A survey drone's pod needs a lid over its imager and battery bay, opened by hand at every battery change. Sizes are in mm; y runs aft from the wing's leading edge, z up from the pod's widest line.
- Continue the pod's outside. Half width and crown height are 65/79 at y -600, 109/144 at -420, 113/150 at -300 and 110/137 at -160.
- The lower edge sits at z 54.5 on a sponge seal. The rear edge is at y -112.
- A separate stiffening rim, 6 high, is bonded inside the lower edge.
- Left side: two latch strikes at y -456 and -212, z about 66, each on two M2 screws 8 apart.
- Right side: a 110 long hinge leaf is bonded on at y -305.
- Dust, full sun, 40 °C. 60 a year.

The lid is a large double-curved shell with light loads: a hand, two latches and the air. I form it from 3 mm ABS sheet over a plug. The sheet's area about doubles on the way: at y -300 it runs 207 mm from the widest line to the crown over a half width of 113, and the plug's ends take more. That leaves a wall about 1.5 mm thick. Everything above the pod's widest line leans inward, so the shell lifts off the plug without undercuts, and one plug serves all 60 a year.

The curvature stiffens the middle. The free lower edge is the weak part, and the bonded rim takes care of that, so the shell needs no flange of its own. It is trimmed square at z 54.5, which leaves a flat edge for the seal, some 1080 mm long from one rear corner round the nose to the other.

At the rear the side edges flare outward and forward, with 18 mm radii, because a sharp corner in thin sheet would catch and crack. The only holes are four of 2.4 mm for the strikes' M2 screws, drilled in a jig. The hinge leaf is glued, so the right side stays whole. White paint keeps the sun's heat down.

CAD program (CadQuery, mm):

```python
"""Hatch. x runs to the left, y aft from the wing's leading edge, z up from the ground: the pod's widest line, the chine, is at z 300."""

import math
from functools import cache
import cadquery as cq

SIDES = (1, -1)  # left, right
CLEAR = {2: 2.4, 3: 3.4, 4: 4.5, 5: 5.5, 6: 6.6}
NOSE_Y, POD_END, CHINE_Z, SKIN = -667, 300, 300, 1.5
POD_ROWS = [  # y, half width, crown above the chine, keel below it, fullness of the arch
    (-650, 32, 37, 19, 0), (-600, 65, 79, 41, 0), (-520, 94, 119, 66, 0), (-420, 109, 144, 90, 0), (-300, 113, 150, 107, 0),
    (-160, 110, 137, 115, 0.05), (0, 105, 122, 116, 0.35), (150, 101, 107, 113, 0.8), (300, 97, 91, 106, 1), (450, 93, 75, 96, 1)]
ARCH = [(1, 0), (0.93, 0.13), (0.86, 0.38), (0.72, 0.69), (0.42, 0.93), (0, 1)]
FULL_ARCH = [(1, 0), (0.96, 0.14), (0.93, 0.42), (0.85, 0.77), (0.52, 0.96), (0, 1)]
SILL_Z = 350
SEAL_T = 4.5
HATCH_END, HATCH_CORNER_X, HATCH_FLARE, HATCH_CORNER_R = -112, 88, 20, 18
LATCH_YS, KEEPER_Z, KEEPER_PITCH = (-456, -212), 364, 8


def mirrored(points):
    """A half outline from the left, continued on the right."""
    return points + [(-x, y) for x, y in points[::-1] if x]


@cache
def pod_curves():
    rows = [(NOSE_Y, 0, 0, 0, 0), *POD_ROWS]
    steps = [math.sqrt(row[0] - NOSE_Y) for row in rows]
    sizes = [cq.Vector(*r[1:4]) for r in rows]
    fullness = [cq.Vector(r[4], s, 0) for r, s in zip(rows, steps)]
    return [cq.Edge.makeSpline(points, parameters=steps) for points in (sizes, fullness)]


def arch(y):
    """Six points of the skin from the chine to the crown."""
    sizes, fullness = (curve.positionAt(math.sqrt(y - NOSE_Y), mode="parameter") for curve in pod_curves())
    half, crown, f = sizes.x, sizes.y, fullness.x
    shape = [(a + (c - a) * f, (b + (d - b) * f) * crown) for (a, b), (c, d) in zip(ARCH, FULL_ARCH)]
    return [cq.Vector(u * half, y, CHINE_Z + z) for u, z in shape]


def across(points):
    points = points + [cq.Vector(-p.x, p.y, p.z) for p in points[-2::-1]]
    return cq.Edge.makeSpline(points, parameters=list(range(len(points))))


@cache
def skin_line(y, inset=0):
    """The section at y, inset square to the skin. An inset line runs a little past the chine."""
    points = arch(y)
    if inset:
        curve, ahead, moved = across(points), arch(y + 0.05), []
        for k, p in enumerate(points):
            along = curve.tangentAt(k, mode="parameter")
            out = cq.Vector(along.z, 0, -along.x)
            depth = inset * math.hypot(1, (ahead[k] - p).dot(out) / 0.05)
            if k > 1:
                moved.append(p - out * depth)
            elif k == 1:
                moved.append(p - cq.Vector(depth / out.x, 0, 0))
            else:
                moved.append(p - cq.Vector(depth / max(out.x, 0.77), 0, 0) - along * (0.3 / abs(along.z)))
        points = moved
    return across(points)


def skin_at(y, z):
    """The point of the left skin at y and z; the crown if z lies beyond it."""
    curve, low, high = skin_line(y), 0, 5
    for _ in range(30):
        mid = (low + high) / 2
        low, high = (mid, high) if curve.positionAt(mid, mode="parameter").z < z else (low, mid)
    return curve.positionAt(low, mode="parameter")


def on_skin(y, z, lift=0):
    """A place on the skin: z points out of it, y up along it."""
    p, aft, up = skin_at(y, z), skin_at(y + 1, z), skin_at(y, z + 1)
    along = (aft - p).normalized()
    out = along.cross(up - p).normalized()
    return cq.Plane(origin=p + out * lift, xDir=along, normal=out)


def closed(edge):
    return cq.Wire.assembleEdges([edge, cq.Edge.makeLine(edge.endPoint(), edge.startPoint())])


def pod_half(inset=0):
    """The solid above the chine; with an inset, the room in it, open at the chine and the rear."""
    first, last = math.sqrt(0.9 + inset), math.sqrt(POD_END + inset - NOSE_Y)
    ys = [NOSE_Y + (first + (last - first) * (k / 33) ** 1.35) ** 2 for k in range(34)]
    return cq.Workplane(obj=cq.Solid.makeLoft([closed(skin_line(y, inset)) for y in ys]))


def hatch_plan():
    """The hatch's rear edge and corners from above."""
    reach = 45
    points = mirrored([
        (HATCH_CORNER_X + reach, NOSE_Y - 10),
        (HATCH_CORNER_X + reach, HATCH_END - reach / math.tan(math.radians(HATCH_FLARE))),
        (HATCH_CORNER_X, HATCH_END),
    ])
    return cq.Sketch().polygon(points + points[:1]).vertices(">Y").fillet(HATCH_CORNER_R).reset()


def hatch_bay(floor):
    return cq.Workplane("XY", origin=(0, 0, floor)).placeSketch(hatch_plan()).extrude(150)


KEEPERS = [on_skin(y, KEEPER_Z, lift=0.2) for y in LATCH_YS]

part = pod_half().intersect(hatch_bay(SILL_Z + SEAL_T)).cut(pod_half(SKIN))
for place in KEEPERS:
    screws = (
        cq.Workplane(place)
        .workplane(offset=3)
        .pushPoints([(i * KEEPER_PITCH / 2, 2) for i in SIDES])
        .circle(CLEAR[2] / 2)
        .extrude(-8)
    )
    part = part.cut(screws)

result = part
```
